- The small dark nose of a toy rabbit. It must never come off in a child's hand.
- Datum: mouth of a socket in the head's rigid core, on the mid-plane; distances forward or backward from there.
- Socket: oval, 7.6 mm across and 4.4 mm high at its mouth, running back for more than 10 mm and narrowing by half a degree a side. Only the first 6.5 mm may be used.
- The muzzle's soft skin lies round and in front of the socket. The nose should show about 6 mm ahead of the mouth and beyond.
- Load: 70 N forward or sideways at the middle of the nose, 6.5 mm ahead of the socket.
- Wiped with a damp cloth.
- 100,000 a year.

Soft skin can't hold a part against 70 N, so the nose reaches through it into the core. It is one black ABS moulding, a sculpted button about 16 mm wide on an oval stem.

The stem is 7.5 × 4.3 mm at the socket's mouth, which leaves 0.05 mm all round for cement, and it can't turn. With 6.5 mm in the socket, less a 0.4 mm chamfer, about 114 mm² is bonded. A forward pull puts 70 / 114 = 0.6 MPa on the cement.

Sideways, the bending is 70 N × 6.5 mm = 455 N mm. The oval lies with its long side across, so its section modulus that way is about 23.5 mm³ and the stress 19 MPa. ABS carries that.

The underside is cut along a plane that rises 30° to the rear, where the nose rests on the muzzle. The stem tapers by half a degree toward its end, so it enters easily.

CAD program (CadQuery, mm):

```python
"""Nose. X runs to the rear and Y up, from between the rabbit's feet; the middle of the socket's mouth is at X = -73.5, Y = 124, Z = 0."""

import math
import cadquery as cq

DRAFT = 1
LEAD_IN = 0.4
NOSE = [((-79.3, 126.6, 0), (5.7, 2.9, 6), -18), [(-82.3, 125, 0, 2.5), (-79.8, 126.2, 3.4, 2.2), (-77.3, 126.5, 6.3, 1.6)], [(-82.3, 125, 0, 2.6), (-83.6, 122, 0, 1.3)]]
NOSE_STATIONS = [(-81, 125.8, 0, 10), (-81, 125.8, 0, 90), (-80, 126, 0, 170)]
NOSE_Y, NOSE_OVAL, NOSE_STEM = 124, (7.6, 4.4), (-80.5, -67)  # an oval stem, cemented in a socket of the front core


def egg(centre, radii, pitch=0):
    axes = cq.Plane.XY().rotated((0, 0, -pitch))
    (cx, cy, cz), (a, b, c) = centre, radii
    (ax, ay, az), (bx, by, bz), (gx, gy, gz) = [(way * (1 / r)).toTuple() for way, r in zip((axes.xDir, axes.yDir, axes.zDir), radii)]

    def outside(x, y, z):
        x, y, z = x - cx, y - cy, z - cz
        u, v, w = x * ax + y * ay + z * az, x * bx + y * by + z * bz, x * gx + y * gy + z * gz
        size = math.hypot(u, v, w)
        return size * (size - 1) / math.hypot(u / a, v / b, w / c) if size > 0.01 else -min(radii)
    return outside


def faired(rows, steps):
    """The rows of numbers, with a smooth run of steps from each to the next."""
    ends = [[2 * a - b for a, b in zip(rows[0], rows[1])], *rows, [2 * a - b for a, b in zip(rows[-1], rows[-2])]]
    return [[b + t / 2 * (c - a + t * (2 * a - 5 * b + 4 * c - d + t * (3 * (b - c) + d - a))) for a, b, c, d in zip(*ends[k:k + 4])]
            for k in range(len(rows) - 1) for t in (i / steps for i in range(steps))] + [list(rows[-1])]


def rope(beads):
    row = [(bead[:3], bead[3]) for bead in faired(beads, 8)]

    def outside(*point):
        gaps = [math.dist(point, centre) - radius for centre, radius in row]
        k = min(max(gaps.index(min(gaps)), 1), len(gaps) - 2)
        a, b, c = gaps[k - 1:k + 2]
        bow = a - 2 * b + c
        return b - (a - c) ** 2 / (8 * bow) if abs(a - c) < 2 * bow else min(a, b, c)
    return outside


def blended(first, *others):
    """The first form with the others, each (radius, form), run into it; a negative radius keeps only what lies in both."""
    def outside(*point):
        a = first(*point)
        for radius, form in others:
            b = form(*point)
            fill = max(1 - abs((a - b) / radius), 0) ** 2 * radius / 4
            a = (min(a, b) if radius > 0 else max(a, b)) - fill
        return a
    return outside


def paired(form):
    return lambda x, y, z: form(x, y, math.hypot(z, 0.8))


def reach(form, start, way):
    """How far it is from a point inside the form to its surface."""
    gap = lambda t: form(start[0] + way[0] * t, start[1] + way[1] * t, start[2] + way[2] * t)
    near, inner = 0, gap(0)
    while (outer := gap(far := near + max(-inner, 1))) < 0:
        near, inner = far, outer
    for _ in range(5):
        t = near - inner * (far - near) / (outer - inner)
        if abs(miss := gap(t)) < 0.002:
            break
        near, inner, far, outer = (t, miss, far, outer) if miss < 0 else (near, inner, t, miss)
    return t


def ring(points):
    """A smooth closed line in two halves of unlike pace, whose ends keep a loft from twisting."""
    count, half = len(points), len(points) // 2
    at = lambda k: points[k % count]
    way = lambda k: ((at(k + 1) - at(k - 1)) * 8 - (at(k + 2) - at(k - 2))) * (1 / 12)
    return cq.Wire.assembleEdges([
        cq.Edge.makeSpline([at(k + i) for i in range(half + 1)], tangents=[way(k) * (1 / pace), way(k + half) * (1 / pace)],
                           parameters=[pace * i for i in range(half + 1)], scale=False)
        for k, pace in ((0, 1), (half, 2))])


def sculpted(form, stations, steps, spokes, seam=0.625):
    """The form as one smooth solid, lofted through sections round its spine; both ends close with a small flat."""
    rows, sections = faired(stations, steps), []
    near = lambda end, other: [[a + (b - a) * t for a, b in zip(end, other)] for t in (0.12, 0.4)]
    rows = [rows[0], *near(*rows[:2]), *rows[1:-1], *near(*rows[:-3:-1])[::-1], rows[-1]]
    up = cq.Vector(0, 0, 1)
    for k, (x, y, heading, cone) in enumerate(rows):
        heading, cone = math.radians(heading), math.radians(cone)
        start, axis = cq.Vector(x, y, 0), cq.Vector(math.cos(heading), math.sin(heading), 0)
        side = up.cross(axis)
        turns = [2 * math.pi * (i + round(seam * spokes)) / spokes for i in range(spokes)]
        ways = [(side * math.cos(turn) + up * math.sin(turn)) * math.sin(cone) - axis * math.cos(cone) for turn in turns]
        points = [start + way * reach(form, start.toTuple(), way.toTuple()) for way in ways]
        if k in (0, len(rows) - 1):
            middle = sum(points, cq.Vector()) * (1 / spokes)
            tilt = sum(((a - middle).cross(b - middle) for a, b in zip(points, points[1:] + points[:1])), cq.Vector()).normalized()
            points = [p - tilt * (p - middle).dot(tilt) for p in points]
        sections.append(ring(points))
    return cq.Solid.makeLoft(sections)


def loss(height, draft=DRAFT):
    return abs(height) * math.tan(math.radians(draft))


def nose_oval(front, back, draft):
    """An oval between two places along X, narrowing backward by its draft."""
    width, height = (size / 2 for size in NOSE_OVAL)
    slope = loss(back - front, draft)
    return (
        cq.Workplane("ZY", origin=(front, NOSE_Y, 0))
        .ellipse(width, height)
        .workplane(offset=front - back)
        .ellipse(width - slope, height - slope)
        .loft()
    )


def make_nose():
    ridge = (
        cq.Workplane("YZ", origin=(-15, 0, 0))
        .polyline([(0, 0), (loss(15), 15), (-15, 15), (-15, -15), (loss(15), -15)])
        .close()
        .extrude(30)
        .rotate((0, 0, 0), (0, 0, 1), 30)
        .translate((-80, NOSE_Y, 0))
    )
    form = paired(blended(egg(*NOSE[0]), (2, rope(NOSE[1])), (2, rope(NOSE[2]))))
    return (
        cq.Workplane(obj=sculpted(form, NOSE_STATIONS, 7, 28))
        .cut(ridge)
        .union(nose_oval(*NOSE_STEM, DRAFT / 2))
        .faces(">X")
        .edges()
        .chamfer(LEAD_IN)
    )


result = make_nose()
```
